This plate joins a swivel castor to a corner of a coater's cabinet frame. Its datum is the castor's axis, which lies under the inner edge of the corner post; x and y point out of the frame.

The post covers 0 to 40 both ways and has an M8 thread in its end at (20, 20). Two rails, 40 wide, run inward from it, with slots for M6 hammer nuts along y = 20 and x = 20. The frame's underside is 90 mm above the floor. The castor's shoulder, a 40 mm hexagon, sits at 80, with an M12 stem 9.5 long above it. The wheel trails by 45 mm and can point any way.

A floor sheet under the rails leaves an opening that reaches 50 mm inward from the castor's axis. Outward, stay within the frame's 40 mm.

Allow 191 kg for the cabinet and what it carries; it may rock on two castors. Dry room, 160 plates a year.

Two castors may carry the machine, so one takes 191 x 9.81 / 2 = 937 N. With the wheel 45 mm off its axis, that also bends the plate with 42 N m.

The plate fills the 10 mm between shoulder and frame, and this gives the M12 stem its full 9.5 mm of thread. Even if all 42 N m crossed the section through the M12 and M8 holes, about 41 mm wide, it would see 42,000 / (41 x 10² / 6) = 61 MPa. S235 yields at 235.

One M8 screw goes into the post and one M6 into each rail, so the plate also ties the three bars together. The heads are countersunk from below because the castor's hexagon overlaps the edge of the M8 head.

The outline reaches 48 mm inward, 2 mm clear of the floor sheet, and 32 mm outward. The corner that touches no bar is cut off, but the hexagon still lies wholly on steel.

Flat plate with a few holes suits laser cutting, then drilling and tapping. Zinc protects it.

CAD program (build123d, mm):

```python
"""Castor plate. The origin is the castor's axis; +x and +y point out of the frame's corner."""

from build123d import *

CLEAR = {3: 3.4, 4: 4.5, 5: 5.5, 6: 6.6, 8: 9}
SUNK_HEAD = 2.24  # ISO 10642: head over thread
BAR = 40
CASTOR_PLATE_T = 10
CASTOR_BOLT = 36
UP = (0, 0, 1)
DOWN = (0, 0, -1)
RIGHT = (1, 0, 0)
BACK = (0, 1, 0)
CUT = Mode.SUBTRACT
ON_FLOOR = (Align.CENTER, Align.CENTER, Align.MIN)


def at(point, z=UP, x=None):
    """A place: its origin, the way of its z and, if it matters, of its x."""
    return Plane(origin=point, z_dir=z, x_dir=x or (BACK if abs(Vector(z).normalized().X) > 0.999 else RIGHT if abs(Vector(z).X) < 1e-6 else None)).location


def outline(points, plane=Plane.XY, radius=0):
    with BuildSketch(plane) as sketch:
        with BuildLine():
            Polyline(*points, close=True)
        make_face()
        if radius:
            fillet(sketch.vertices(), radius)
    return sketch.sketch


def prism(points, plane, start, end, radius=0, mode=Mode.ADD):
    extrude(outline(points, plane.offset(start), radius), end - start, dir=plane.z_dir, mode=mode)


def rod(d, start, end, mode=Mode.ADD):
    way = Vector(end) - Vector(start)
    with Locations(at(start, way)):
        Cylinder(d / 2, way.length, align=ON_FLOOR, mode=mode)


def disc(d, z0, z1, mode=Mode.ADD):
    rod(d, (0, 0, min(z0, z1)), (0, 0, max(z0, z1)), mode)


def bore(d, z0, z1):
    disc(d, z0, z1, CUT)


def countersunk(d, z, depth):
    """A clearance hole for an ISO 10642 screw whose head is flush with the face at z."""
    with Locations(at((0, 0, z), DOWN if depth > 0 else UP)):
        Cone(SUNK_HEAD * d / 2, CLEAR[d] / 2, (SUNK_HEAD * d - CLEAR[d]) / 2, align=ON_FLOOR, mode=CUT)
        bore(CLEAR[d], 0, abs(depth))


with BuildPart() as plate:
    prism([(32, 32), (-48, 32), (-48, 8), (8, -48), (32, -48)], Plane.XY, 0, CASTOR_PLATE_T, 6)
    bore(12, 0, CASTOR_PLATE_T)
    with Locations((BAR / 2, BAR / 2)):
        countersunk(8, 0, -CASTOR_PLATE_T)
    with Locations((-CASTOR_BOLT, BAR / 2), (BAR / 2, -CASTOR_BOLT)):
        countersunk(6, 0, -CASTOR_PLATE_T)

result = plate.part
```
